- Covers one exhaust window in a server's rear panel and lets warm air out.
- The window is 96 mm wide and 76 mm high, in 1.2 mm galvanised steel. All positions are taken from its centre.
- Identical windows stand beside it at 104 mm pitch, each with its own cover.
- The cover lies on the panel's outer face. Below, the panel is cut away from 43.6 mm under the centre.
- At least half of the window's area must stay open.
- A 6 mm rod must not pass.
- Dry indoor air, warmed by the electronics. No load beyond handling.
- Needed: 8,000 a year.

Air sets the pattern and the 6 mm rod sets the hole. I use 4.8 mm square holes at 6 mm pitch, which leaves bars 1.2 mm wide, equal to the sheet's thickness. Sixteen columns and twelve rows fill 94.8 x 70.8 mm, so every hole lies inside the window. The open area is 192 x 4.8² = 4,424 mm², or 61% of the window.

The plate is 102 x 82 mm. It overlaps the panel by 3 mm all round for welding, and leaves 2 mm to the next grille.

It is flat galvanised steel, 1.2 mm thick like the panel. A turret punch with a cluster tool makes many of the squares at each hit, which is much quicker than cutting 192 outlines one by one.

The part in CadQuery (millimetres):

```python
"""Rear grille."""

import cadquery as cq

T = 1.2
GRILLE = (102, 82)
SQUARES = (4.8, 6)  # side, pitch

result = (
    cq.Workplane("XZ")
    .rect(*GRILLE)
    .extrude(-T)
    .copyWorkplane(cq.Workplane("XZ", origin=(0, -1, 0)))
    .rarray(SQUARES[1], SQUARES[1], 16, 12)
    .rect(SQUARES[0], SQUARES[0])
    .extrude(-(T + 2), combine="cut")
)
```
